This plate joins a cam drive to its welded pedestal. Datum: the drive's upright axis; y runs to the rear.

- Below: a 250 mm square column, centred at y = 140, welded on. A notch 66 mm wide opens the top of its front wall at x = 0. Two 12 mm gussets at x = ±87, welded on too, run under the plate from the column to y = -140.
- Above: the drive, held by four M10 screws from below at (±112, -66) and (±142, 160), with two 10 mm pins at (±142, 135), the right one a diamond pin. It weighs 4.5 kN with all it carries, and twists with 400 Nm.
- Leads pass at (0, 0) and (0, 232), in 36 mm bushings.
- Left side, at x = -160: a gearbox's reaction bush, on an M10 screw at y = 211, 2 kN.
- Right side, at x = 160: a switch bracket on two M6 screws at y = 80 and 112.
- Rear, at y = 290: a panel on two M8 screws at x = ±120.

These side screws lie 10 mm below the top face. Ten a year.

Three neighbours screw into the plate's edges, so it is 20 mm thick: that leaves 5 mm of steel either side of the M10 thread. It measures 320 x 440 mm, which puts each edge where its neighbour needs it, and reaches to y = -150 under the drive's front.

The front screws carry 71 percent of the weight, 3.2 kN, and stand 81 mm in front of the column. Even without the two gussets, that would bend the plate with only about 13 MPa.

S235 is laser-cut and its rims are chamfered 0.5 mm for the hands. Welding would pull finished holes out of place, so they are drilled and reamed through a jig afterwards. The screws get 11 mm clearance holes, because the two pins do the locating. The edge threads are blind: 22 mm deep for M10, 17 for M8 and 14 for M6.

The model, in build123d:

```python
"""Top plate."""

from build123d import *

UNDER = (Align.CENTER, Align.CENTER, Align.MAX)
PITCH = {3: 0.5, 4: 0.7, 5: 0.8, 6: 1, 8: 1.25, 10: 1.5, 12: 1.75, 16: 2, 20: 2.5, 24: 3}
CLEAR = {3: 3.4, 4: 4.5, 5: 5.5, 6: 6.6, 8: 9, 10: 11, 12: 13.5}
EDGE_BREAK = 0.5  # milled on the edges of plates that a hand meets


def grid(xs, ys):
    return [(x, y) for y in ys for x in xs]


def pair(half):
    return (-half, half)


COLUMN_Y = 140
COLUMN_W = 250
HOUSING_Z = 685  # the indexer's sole
SEAT_SHIM = (CLEAR[10], 26, 1)  # the welded pedestal doesn't go on the mill, so a shim picked to the gap lies at each screw
TOP_Z, TOP_T, TOP_W, TOP_FRONT, TOP_R = HOUSING_Z - SEAT_SHIM[2], 20, 320, -150, 20
STAY_W = 25
CARRIER_Y = COLUMN_Y + COLUMN_W / 2 + STAY_W
CARRIER_SCREWS = pair(120)
LEAD_HOLE_D, LEAD_HOLE_Y = 36, 232
CAM_Y, CAM_Z = 96, 768
HOUSING_SCREWS = grid(pair(112), [-66]) + grid(pair(142), [160])
HOUSING_DOWELS = grid(pair(142), [135])
SWITCH_BRACKET_SCREWS = pair(16)
ARM_EYE = (115, TOP_Z - TOP_T / 2 - CAM_Z)


def facing(origin, normal):
    """A place whose z is the normal; on an upright face its y points up."""
    normal = Vector(normal)
    return Plane(origin, x_dir=(1, 0, 0) if abs(normal.Z) > 0.9 else Vector(0, 0, 1).cross(normal), z_dir=normal).location


def hole(d, depth):
    Cylinder(d / 2, depth, align=UNDER, mode=Mode.SUBTRACT)


def tap_drill(d, pitch=None):
    return round(d - (pitch or PITCH[d]) + 0.01, 1)


def drilled_depth(d, depth, pitch=None):
    return depth + 3 * (pitch or PITCH[d])


def tapped(d, depth, pitch=None):
    """A blind thread, drilled three pitches deeper."""
    hole(d, depth)
    hole(tap_drill(d, pitch), drilled_depth(d, depth, pitch))


def rim_edges(plate):
    """The outlines of a plate's underside and top."""
    faces = plate.faces().filter_by(Axis.Z).sort_by(Axis.Z)
    return [edge for face in (faces[0], faces[-1]) for edge in face.outer_wire().edges()]


TOP_EDGE_HOLES = ([(10, 22, facing((-TOP_W / 2, CAM_Y + ARM_EYE[0], TOP_T / 2), (-1, 0, 0)))]
                  + [(6, 14, facing((TOP_W / 2, CAM_Y + y, TOP_T / 2), (1, 0, 0))) for y in SWITCH_BRACKET_SCREWS]
                  + [(8, 17, facing((x, CARRIER_Y, TOP_T / 2), (0, 1, 0))) for x in CARRIER_SCREWS])

with BuildPart() as part:
    with BuildSketch():
        with Locations((0, (TOP_FRONT + CARRIER_Y) / 2)):
            RectangleRounded(TOP_W, CARRIER_Y - TOP_FRONT, TOP_R)
    extrude(amount=TOP_T)
    chamfer(rim_edges(part), EDGE_BREAK)
    for d, places in ((LEAD_HOLE_D, [(0, 0), (0, LEAD_HOLE_Y)]), (CLEAR[10], HOUSING_SCREWS)):
        with Locations((0, 0, TOP_T)), Locations(*places):
            hole(d, TOP_T)
    with Locations((0, 0, TOP_T)), Locations(*HOUSING_DOWELS):
        hole(10, TOP_T)
    for d, depth, place in TOP_EDGE_HOLES:
        with Locations(place):
            tapped(d, depth)

result = part.part
```
